- Keeps a toothed belt from running off the large pulley in a robot's shoulder. One goes on each side of the teeth.
- The pulley is of aluminium 7075. Beside the teeth it has a round seat of 104.09 mm. The tooth gaps are 107.1 mm across at their floors and the tips 110.6 mm.
- The belt is T5, 10 mm wide, in a toothed length of 11 mm. Its back runs at 112.6 mm diameter.
- Lugs in the surrounding housing come within 66.5 mm of the axis.
- The pulley swings 111 degrees to and fro against the arm. The belt is tensioned to 90 N a run and only brushes the sides.
- Nothing may work loose inside the arm. Cleanroom air, 15 to 35 °C.
- 600 a year, two for each robot.

A plain ring, shrunk on, needs no screws that could come loose. Its bore is 104 mm for a seat of 104.09. Heated from 20 to 100 °C it grows by 104 x 0.000023 x 80 = 0.19 mm and drops on freely. Cold, it is stretched by 0.09 / 104, which gives about 60 N/mm², far below the yield of 6061. Ring and pulley are both aluminium, so the grip hardly changes with temperature.

The bore is smaller than the floors of the tooth gaps. The ring therefore stops against the side of the toothed part all the way round, and needs no other shoulder.

The outside is 116 mm. It stands 1.7 mm above the belt's back, so the belt cannot climb over it, and clears the housing's lugs by 8.5 mm. As the belt only brushes it, 1 mm of thickness is enough.

It is turned on the end of a tube, bored and parted off. The press fit wants a turned bore, and a tube wastes less than plate.

The model, in build123d:

```python
"""Pulley flange."""

from build123d import *

UP = (0, 0, 1)
RIGHT = (1, 0, 0)
PULLEY_STEP = 104
PULLEY_FLANGE = (116, 1)
LOW = (Align.CENTER, Align.CENTER, Align.MIN)
CUT = Mode.SUBTRACT


def facing(point, way):
    """A place whose z axis looks along way."""
    return Location(Plane(origin=point, x_dir=RIGHT if abs(way[2]) == 1 else Vector(UP).cross(Vector(way)), z_dir=way))


def on_z(points, z, way=UP, about=(0, 0)):
    return [facing((x + about[0], y + about[1], z), way) for x, y in points]


def disc(d, z0, z1, at=((0, 0),), mode=Mode.ADD):
    with Locations(*on_z(at, z0)):
        Cylinder(d / 2, z1 - z0, align=LOW, mode=mode)


def bore(d, z0, z1, at=((0, 0),)):
    disc(d, z0, z1, at, CUT)


outer = PULLEY_FLANGE[0]
inner = PULLEY_STEP
height = PULLEY_FLANGE[1]

with BuildPart() as piece:
    disc(outer, 0, height)
    bore(inner, 0, height)

result = piece.part
```
